Each wet pad of a mopping robot hangs on a shaft that turns, and also slides up 10.5 mm to clear rugs. Design that shaft. Heights are from the floor with the pad down, mm.

- It slides in the output gear's bore, 11.25 wide at its lower end and 12.1 at its top. Two ramps in the gear, radius 5.9 to 7.4, drive and lift it at height 47.3, on opposite sides.
- Pad holder: a hexagon, entering from below between 11 and 24, 7 mm wide at 11 and tapering to 6.73 at 24, with a steel pin's face at 24. A 6 × 3 magnet must hold it there.
- A coil spring, 7 outside, presses down at height 29 with 4 to 5.3 N; it stands to 70.
- A clutch collar at 21.2 to 24.7 stays at its height and must turn with the shaft. Its two opposite keys are 2.15 wide and reach in to radius 4.85.
- The shaft may also sink 1.2.
- Torque up to 0.35 N·m at 180 rpm. Always damp.

Two per robot: 600,000 a year.

Damp and a close sliding fit decide the material. Nylon would swell toward the 0.25 mm of play; glass-filled PBT takes up little water and is stiff.

The shaft is 11 mm across and runs from 11 to 49.5. Near the top two round lugs, 3 mm thick, stick out 1.7 mm on opposite sides. The gear bears on them from radius 5.9 to 7.2. At 0.35 N·m each lug carries 0.35 / (2 × 0.00655) = 27 N, 1.05 mm out from its root, about 11 MPa in bending there.

From below comes a tapered hexagonal socket, 7.15 mm wide, then a pocket for the magnet. From above, a 7.7 mm bore guides the spring down to 29. A 2 mm floor is left between them.

Two keyways, 2.4 wide and 0.8 deep, run from the lower end up to 27.5, so the collar's keys stay engaged through the lift and the 1.2 mm sink.

Lugs stick out and keyways open across the axis, so the mould parts along it, and a slide at each end forms the bores.

The model, in CadQuery:

```python
"""Mop spindle. It lies along x, which is its height in the robot."""

import cadquery as cq

TALL_DRAFT = 0.6
GLUE_GAP = 0.1
SPINDLE_D, SPINDLE_Z, SPINDLE_TOP, LUG_Z, SOCKET_HEX, SOCKET_TOP = 11, 11, 49.5, 47.3, 7, 24
MOP_SPRING_Z = (29, 70)
KEYWAY = (2.4, 0.8, 27.5)

body = cq.Workplane("YZ", origin=(SPINDLE_Z, 0, 0)).circle(SPINDLE_D / 2).extrude(SPINDLE_TOP - SPINDLE_Z)
lugs = cq.Workplane("XZ", origin=(LUG_Z, 0, 0)).circle(3 / 2).extrude(7.2, both=True)

socket = (
    cq.Workplane("YZ", origin=(SPINDLE_Z, 0, 0))
    .polygon(6, SOCKET_HEX + 0.15, circumscribed=True)
    .extrude(SOCKET_TOP - SPINDLE_Z, taper=TALL_DRAFT)
    .rotate((0, 0, 0), (1, 0, 0), 90)
)
magnet = cq.Workplane("YZ", origin=(SOCKET_TOP, 0, 0)).circle((6 + GLUE_GAP) / 2).extrude(3)  # for the magnet
spring_bore = (
    cq.Workplane(cq.Plane(origin=(SPINDLE_TOP, 0, 0), xDir=(0, 1, 0), normal=(-1, 0, 0)))
    .circle(7.7 / 2)
    .extrude(SPINDLE_TOP - MOP_SPRING_Z[0], taper=TALL_DRAFT)
)
keyway = (
    cq.Workplane("XY", origin=(KEYWAY[2] / 2, 0, SPINDLE_D / 2 - KEYWAY[1]))
    .rect(KEYWAY[2], KEYWAY[0])
    .extrude(SPINDLE_D / 2)
)

result = (
    body.union(lugs)
    .cut(socket)
    .cut(magnet)
    .cut(spring_bore)
    .cut(keyway)
    .cut(keyway.mirror("XY"))
)
```
